Design the last gear of a small gearbox that a cleaning robot uses five times, so 250,000 a year; the worst case is a drive wheel, with 0.25 N m at 82 rpm and 0.9 N m at stall. The gear turns with a steel shaft that has a 4.5 mm straight knurl, and meshes at 23.2 mm with a pinion of module 0.8, 12 teeth and +0.3 profile shift. From the case's inner floor, the pinion's teeth run from 0.5 to 6.5 mm, a neighbouring wheel from 6.5 to 10 mm comes within 8.4 mm of the shaft's axis, and the cover lies at 11 mm.

The centre distance asks for 46 teeth, with a shift of -0.3 to match the pinion. At stall the teeth carry 0.9 / 0.0184 = 49 N. A face of 5 mm then sees roughly 49 / (5 x 0.8 x 0.38) = 32 MPa, and 9 MPa in normal running. Moulded acetal takes that, and runs quietly with little grease.

The teeth lie from 0.8 to 5.8 mm, within the pinion's length and under the neighbouring wheel. Above them only a 9 mm hub goes on, well inside the 8.4 mm radius. It fills the case but for 0.2 mm at each end, so it also locates the shaft. Its 4.42 mm bore is pressed on the knurl.

Both faces are recessed by 1.3 mm, which leaves web and rim about 2.4 mm thick, so that they shrink alike and the gear stays round. Three pin gates sit in notches 0.5 mm deep, where their stubs can't rub on the cover.

CAD program (build123d, mm):

```python
"""Output gear. Z = 0 is the case's outer face, 2.5 mm below its inner floor."""

from functools import cache
from math import acos, atan2, cos, degrees, dist, pi, radians, sin, tan
from build123d import *

SUB = Mode.SUBTRACT
DRAFT = 0.6


def polar(r, angle, about=(0, 0)):
    return about[0] + r * cos(radians(angle)), about[1] + r * sin(radians(angle))


SHIFT = 0.3
STAGES = [(0.5, 44), (0.6, 48), (0.8, 46)]  # module and teeth of the wheel, from the motor on
PLATE, CASE_RIM, CASE_TOP, END_PLAY = 2.5, 13.5, 16, 0.2
GATE_ANGLES, GATE_SUNK = (0, 120, 240), 0.5
KNURL_D = 4.5


def disc(d, *places):
    with BuildSketch() as s:
        with Locations(*places or [(0, 0)]):
            Circle(d / 2)
    return s.sketch


def poly(*corners):
    """A polygon; a third number at a corner rounds it."""
    points = [c[:2] for c in corners]
    turn = sum(a[0] * b[1] - a[1] * b[0] for a, b in zip(points, points[1:] + points[:1]))
    with BuildSketch() as s:
        Polygon(*points[::1 if turn > 0 else -1], align=None)
        for x, y, r in (c for c in corners if len(c) > 2):
            fillet(s.vertices().sort_by_distance((x, y, 0))[0], r)
    return s.sketch


def hull(*circles):
    """The band round circles (centre, radius) that are listed anticlockwise."""
    normals = [degrees(atan2(b[1] - a[1], b[0] - a[0]) - acos((r - q) / dist(a, b))) for (a, r), (b, q) in zip(circles, circles[1:] + circles[:1])]
    with BuildSketch() as s:
        with BuildLine():
            for k, (centre, r) in enumerate(circles):
                start, end, (ahead, q) = normals[k - 1], normals[k], circles[(k + 1) % len(circles)]
                ThreePointArc(*(polar(r, start + (end - start) % 360 * t, centre) for t in (0, 0.5, 1)))
                Line(polar(r, end, centre), polar(q, end, ahead))
        make_face()
    return s.sketch


def slot(a, b, wide):
    return hull((a, wide / 2), (b, wide / 2))


@cache
def teeth(module, count, shift, phase=0):
    """An involute spur gear of 20 degrees, with a tooth on +x turned on by phase pitches, and 0.16 module of backlash in a pair."""
    pitch_r, pressure = module * count / 2, radians(20)
    base_r, root_r, tip_r = pitch_r * cos(pressure), pitch_r + module * (shift - 1.25), pitch_r + module * (shift + 1)

    def half(r):
        roll = acos(min(base_r / r, 1))
        return degrees((pi / 2 + 2 * shift * tan(pressure) - 0.08) / count + tan(pressure) - pressure - tan(roll) + roll)

    radii = (root_r, (max(base_r, root_r) + tip_r) / 2, tip_r)
    edges = []
    for k in range(count):
        middle = (k + phase) * 360 / count
        up, down = [polar(r, middle - half(r)) for r in radii], [polar(r, middle + half(r)) for r in radii[::-1]]
        edges += [Edge.make_three_point_arc(*up), Edge.make_line(up[2], down[0]), Edge.make_three_point_arc(*down),
                  Edge.make_line(down[2], polar(root_r, middle + 360 / count - half(root_r)))]
    return Sketch([Face(Wire(edges))])


def drafted(outline, z0, z1, draft=DRAFT):
    way, solids = 1 if z1 > z0 else -1, []
    for face in outline.faces():
        solid = Solid.extrude(Pos(0, 0, z0) * face, (0, 0, z1 - z0))
        if draft:
            walls = [f for f in solid.faces() if abs(f.normal_at().Z) < 0.5]
            solid = solid.draft(walls, Plane((0, 0, z0), z_dir=(0, 0, way)), draft)
        solids.append(solid)
    return solids


def prism(outline, z0, z1, mode=Mode.ADD, draft=DRAFT, on=Plane.XY):
    """Extrudes an outline from z0 to z1; it narrows on the way by the draft."""
    add([on * solid for solid in drafted(outline, z0, z1, draft)], mode=mode)


def plain(outline, z0, z1, mode=Mode.ADD, on=Plane.XY):
    """Extrudes an outline without draft."""
    prism(outline, z0, z1, mode, 0, on)


def bore(d, places, z0, z1):
    plain(disc(d, *places), z0, z1, SUB)


def turned(*profile, at=(0, 0), mode=Mode.ADD):
    """Revolves corners (radius, z, rounding) about an upright axis."""
    add(Pos(*at) * Solid.revolve((Plane.XZ * poly(*profile)).face(), 360, Axis.Z), mode=mode)


def gate_notches(d, bore_d):
    """They keep the stubs of a gear's gates under the thrust face of its hub."""
    high = CASE_RIM - END_PLAY
    for outline in (disc(bore_d + 0.8), *(slot((0, 0), polar(d / 2 - 0.5, a), 1.4) for a in GATE_ANGLES)):
        prism(outline, high, high - GATE_SUNK, SUB, 10)


with BuildPart() as p:
    plain(teeth(*STAGES[2], -SHIFT, 0.5), 3.3, 8.3)
    prism(disc(29.5), 3.3, 4.6, SUB, 3)
    prism(disc(29.5), 8.3, 7, SUB, 3)
    low, high = PLATE + END_PLAY, CASE_RIM - END_PLAY
    turned((0, low), (3.4, low), (4.5, 3.6), (4.6, 6), (4.5, 12.4), (3.4, high), (0, high))
    bore(KNURL_D - 0.08, [(0, 0)], 0, CASE_TOP)
    gate_notches(9, KNURL_D)

result = p.part
```
